- Upper of two plates, 40 mm apart, joining six arms of a spraying drone. Datum: centre, x along the first arm, arms every 60°.
- Per arm: M3 clamp bolts at radii 154.5 and 191.5, 18.5 mm either side; Ø3.2 pegs at radius 173, same offsets; a Ø5.5 bolt head, 3 mm high, on the arm's line at 154.5.
- M3 spacers: radius 147, midway between arms. M4 pillars: 20 mm along ±x and ±y from (±118, ±100).
- M3 canopy brackets: radius 166.6, ±6 mm, at 30°, 150°, 210°, 330°. M3 controller mounts: (±40, -75), (±40, -113).
- M4 heads on the lower plate at (±15, ±168) need a key from above.
- A Ø120 power board below the centre needs access.
- Canopy inside: flats 220.5 mm out and 60.6 wide at arms, 181.5 out and 90.6 wide between, joined by straight flanks.
- Each arm brings up to 65 N m, lifting its tip.
- 500 a year.

Lifting arms squeeze this plate: 65 N m over the 41.5 mm between plate middles is 1.6 kN per arm. Spread over the 37 mm between a clamp's bolts in 1.5 mm sheet, that is about 28 MPa, so strength is easy in 6061-T6 and buckling decides. I estimate that it buckles at about twice this load, to be tested.

A flat plate with this many holes, 500 times a year, is a laser job with no tooling. The outline is a star that follows the canopy with 2.5 mm to spare, its corners rounded to 6 mm. Bolts get clearance holes of 3.4 and 4.5 mm, and the pegs share the 3.4 mm size. The six bolt heads stand in 6.5 mm holes, so the plate lies flat on the clamps. Four 9 mm holes pass the key to the lower bolts. A 130 mm opening in the middle clears the power board and lets leads down to it.

The part in CadQuery (millimetres):

```python
"""Top plate."""

import math
import cadquery as cq


def sin(a):
    return math.sin(math.radians(a))


def cos(a):
    return math.cos(math.radians(a))


def tan(a):
    return math.tan(math.radians(a))


def corners(x, y, at=(0, 0)):
    return [(at[0] + i * x, at[1] + j * y) for i, j in ((1, 1), (-1, 1), (-1, -1), (1, -1))]


def around(spots, angles):
    return [(x * cos(a) - y * sin(a), x * sin(a) + y * cos(a)) for a in angles for x, y in spots]


M3_CLEAR = 3.4
M4_CLEAR = 4.5
ARM_ANGLES = [0, 60, 120, 180, 240, 300]
VALLEY_ANGLES = [a + 30 for a in ARM_ANGLES]
PLATE_T, PLATE_GAP = 1.5, 40
PLATE_IN = PLATE_GAP / 2
STAR = (225, 33, 186, 44)  # radius and half width of a lobe, then of a valley
TOP_INSET = 7
PLATE_CORNER = 6
WELL_D, KEY_HOLE = 130, 9  # ways for the power board and for a hexagon key
SPACER_SPOTS = around([(147, 0)], VALLEY_ANGLES)
CLAMP_R = 173
CLAMP_BOLT = 18.5
STUB_BOLT = CLAMP_R - CLAMP_BOLT
STUB_SPOTS, CLAMP_SPOTS = around([(STUB_BOLT, 0)], ARM_ANGLES), around(corners(CLAMP_BOLT, CLAMP_BOLT, (CLAMP_R, 0)), ARM_ANGLES)
PEG_SPOTS = around([(CLAMP_R, -CLAMP_BOLT), (CLAMP_R, CLAMP_BOLT)], ARM_ANGLES)
HEAD_HOLE = 6.5
CANOPY_WALL = 1.5
CANOPY_RIM = -21
CANOPY_DRAFT = 4
TAB_ANGLES = [30, 150, 210, 330]  # canopy brackets
TAB_BOLT = (15, 6)
TAB_R = STAR[2] - CANOPY_WALL / cos(CANOPY_DRAFT) - (PLATE_IN - CANOPY_RIM) * tan(CANOPY_DRAFT)
TAB_SPOTS = around([(TAB_R - TAB_BOLT[0], y) for y in (-TAB_BOLT[1], TAB_BOLT[1])], TAB_ANGLES)
LEG_TOP = (118, 100)
FLANGE_BOLT = 20
FLANGE_SPOTS = around([(FLANGE_BOLT, 0)], (0, 90, 180, 270))
LEG_SPOTS = [(x + u, y + v) for x, y in corners(*LEG_TOP) for u, v in FLANGE_SPOTS]
SHELF_Y = -94
SHELF_SPOTS = corners(40, 19, (0, SHELF_Y))
RADAR_R = 194
RADAR_ANGLES = [270, 90]
MOUNT_BOLT = (26, 15)
MOUNT_SPOTS = around([(RADAR_R - MOUNT_BOLT[0], y) for y in (-MOUNT_BOLT[1], MOUNT_BOLT[1])], RADAR_ANGLES)


def both_sides(spots):
    return [(x, side * y) for x, y in spots for side in (-1, 1)]


def inset(points, by):
    """An anticlockwise polygon with each side moved inward."""
    moved = []
    for before, here, after in zip(points[-1:] + points[:-1], points, points[1:] + points[:1]):
        a = (cq.Vector(*here) - cq.Vector(*before)).normalized()
        b = (cq.Vector(*after) - cq.Vector(*here)).normalized()
        step = cq.Vector(0, 0, 1).cross(a + b) * (by / (1 + a.dot(b)))
        moved.append((here[0] + step.x, here[1] + step.y))
    return moved


def star(sizes, by=0):
    lobe, lobe_half, valley, valley_half = sizes
    sector = both_sides([(lobe, lobe_half)]) + around(both_sides([(valley, valley_half)]), VALLEY_ANGLES[:1])
    return inset(around(sector, ARM_ANGLES), by)


TOP_HOLES = {M3_CLEAR: CLAMP_SPOTS + PEG_SPOTS + SPACER_SPOTS + TAB_SPOTS + SHELF_SPOTS, M4_CLEAR: LEG_SPOTS,
             HEAD_HOLE: STUB_SPOTS, KEY_HOLE: MOUNT_SPOTS}

plate = (
    cq.Workplane("XY")
    .polyline(star(STAR, TOP_INSET))
    .close()
    .extrude(PLATE_T)
    .edges("|Z")
    .fillet(PLATE_CORNER)
)
plate = plate.cut(cq.Workplane("XY").circle(WELL_D / 2).extrude(PLATE_T))
for d, spots in TOP_HOLES.items():
    plate = plate.cut(cq.Workplane("XY").pushPoints(spots).circle(d / 2).extrude(PLATE_T))

result = plate
```
